- One of four running rails of an overhead greenhouse track; a trolley's wheels roll on top of it.
- Datum: the rail's axis and the middle plane of the joint with the next rail. The end beam's face is at 3,000 mm.
- At the joint: a coupler with a 41.1 mm spigot, 50 mm long. Its collar takes the first 3 mm.
- At the far end: a plug with the same spigot. Its collar takes the last 6 mm.
- Both spigots have an M8 thread 25 mm from their collar, facing the opposite rail.
- Cross ties are welded on at 750 and 2,250 mm.
- Wheels have a groove of 26 mm radius. Their flanges reach down to 17 mm above the axis; guide rollers reach up to 19 mm below it.
- Load: 540 N, anywhere between ties.
- Warm, wet air with fertiliser salts.
- 600 a year.

The rail must roll smoothly, take 540 N between ties and slide over a 41.1 mm spigot. Standard 48.3 × 3.2 mm pipe does all three once its ends are bored: its radius of 24.15 mm sits in the 26 mm groove, and its nominal 41.9 mm bore leaves 0.8 mm on the spigot. A wall 10% over size takes 0.64 mm of that, and the weld bead inside can take the rest. So both ends are bored to 41.9 mm, 55 mm deep, before the zinc, which takes only some 0.15 mm.

With the whole load in the middle of a 1,500 mm span, the moment is 203 N m. The section modulus is 4,800 mm³, so the stress is 42 MPa, low for S235.

The two collars take 9 mm of the 3,000 mm, so the pipe is sawn to 2,991 mm. A 9 mm hole, 25 mm from each end, passes an M8 screw through one wall only. It faces sideways, where vertical bending stresses the pipe least and a screw head lies between the wheel and roller flanges.

Hot-dip zinc after welding covers the outside, the bore and the tie seams.

The part in CadQuery (millimetres):

```python
"""Rail. z runs along its axis from the sawn end at the joint, which lies 3 mm from the joint's middle plane; x points to the opposite rail."""

import cadquery as cq

CLEAR = {4: 4.5, 6: 6.6, 8: 9, 10: 11, 12: 13.5}  # clearance holes
RAIL_D = 48.3
RAIL_WALL = 3.2
RAIL_LENGTH = 3000
RAIL_SCREW = 25
COLLAR = 6
RAIL_PIPE = RAIL_LENGTH - 1.5 * COLLAR


def make_rail():
    screw_holes = (
        cq.Workplane("YZ")
        .pushPoints([(0, z) for z in (RAIL_SCREW, RAIL_PIPE - RAIL_SCREW)])
        .circle(CLEAR[8] / 2)
        .extrude(RAIL_D)
    )
    return (
        cq.Workplane("XY")
        .circle(RAIL_D / 2)
        .circle(RAIL_D / 2 - RAIL_WALL)
        .extrude(RAIL_PIPE)
        .cut(screw_holes)
    )


result = make_rail()
```
